A laser scanner has to look out through a 40 mm high slot in the robot's shell, and it stands too low on the deck. Lift it.

From the deck's top face, the slot's middle is 69 mm up; the scanner's beam leaves 57 mm above its own base. The scanner is 50 × 50 mm, weighs 160 g, and has two M3 threads in its base at (15, 15) and (−15, −15) from its centre. The deck has M4 nuts at 40 mm to the left and right of that centre. Ahead, the shell's inner flange follows a circle of 194 mm radius about the robot's centre, which lies 160 mm behind the scanner's.

It is dry indoors, with only driving shocks. Five a year. The scanner should come off together with your part, using a key from above.

The beam must sit 69 mm up and leaves the scanner at 57, so the base belongs at 12 mm. That is a small step for a light load: one strip of 1.5 mm 5052 sheet, laser-cut and bent into a hat, needs no tooling.

The hat is 54 mm wide inside, so the base rests on its top over its full 50 mm width. Feet of 19 mm carry 4.5 mm holes at ±40, outside the scanner, where a key reaches the deck screws from above. The two M3 screws go up from below before the riser is mounted; 10.5 mm of room under the top takes their heads.

The strip is 44 mm deep. That leaves 7 mm from the scanner's holes to the edge, and its front corners lie 188 mm from the robot's centre, inside the flange's 194. It is powder-coated.

The model, in FreeCAD:

```python
"""Scanner riser."""

import FreeCAD as App
import Part
from FreeCAD import Vector

DOWN = Vector(0, 0, -1)
SIDES = (1, -1)
CLEAR = {2: 2.4, 2.5: 2.9, 3: 3.4, 4: 4.5, 5: 5.5}
SEAM_Z = 315
BAND_Z = 226
SLOT_H = 40
STRAP_T = 1.5
STRAP_FOOT = 19
STRAP_HOLE = 13
SCANNER_BEAM = 57
SCANNER_BOLTS = [(s * 15, s * 15) for s in SIDES]
RISER_SPAN = 54
SCANNER_Z = SEAM_Z - SLOT_H / 2 - SCANNER_BEAM


def through(at, along, d, depth):
    return Part.makeCylinder(d / 2, depth + 1, Vector(*at) - along * 0.5, along)


def outline(corners, y):
    """A closed face across y through the square corners (x, z, radius); those with a radius are rounded."""
    points = [Vector(x, y, z) for x, z, radius in corners]
    edges = []
    for k, point in enumerate(points):
        following = (k + 1) % len(points)
        radius = corners[k][2]
        back = (points[k - 1] - point).normalize()
        ahead = (points[following] - point).normalize()
        end = point + ahead * radius
        if radius:
            inward = back + ahead
            middle = point + inward * (radius - radius / inward.Length)
            edges.append(Part.Arc(point + back * radius, middle, end).toShape())
        start = points[following] - ahead * corners[following][2]
        edges.append(Part.LineSegment(end, start).toShape())
    return Part.Face(Part.Wire(edges))


def strap_holes(span):
    return [s * (span / 2 + STRAP_HOLE) for s in SIDES]


def hat(span, height, width, holes=(), t=STRAP_T):
    """A strap along x over something so long and high, with a foot at each end."""
    leg = span / 2
    foot = leg + STRAP_FOOT
    # bent at an inner radius of one thickness
    upper = [(foot, t, 0), (leg + t, t, t), (leg + t, height + t, 2 * t)]
    lower = [(foot, 0, 0), (leg, 0, 2 * t), (leg, height, t)]
    corners = [(-x, z, r) for x, z, r in upper] + upper[::-1]
    corners += lower + [(-x, z, r) for x, z, r in lower[::-1]]
    strap = outline(corners, -width / 2).extrude(Vector(0, width, 0))
    return strap.cut([*[through((x, 0, t), DOWN, CLEAR[4], t) for x in strap_holes(span)], *holes])


height = SCANNER_Z - BAND_Z

result = hat(RISER_SPAN, height - STRAP_T, 44, [through((x, y, height), DOWN, CLEAR[3], STRAP_T) for x, y in SCANNER_BOLTS])
Part.show(result)
```
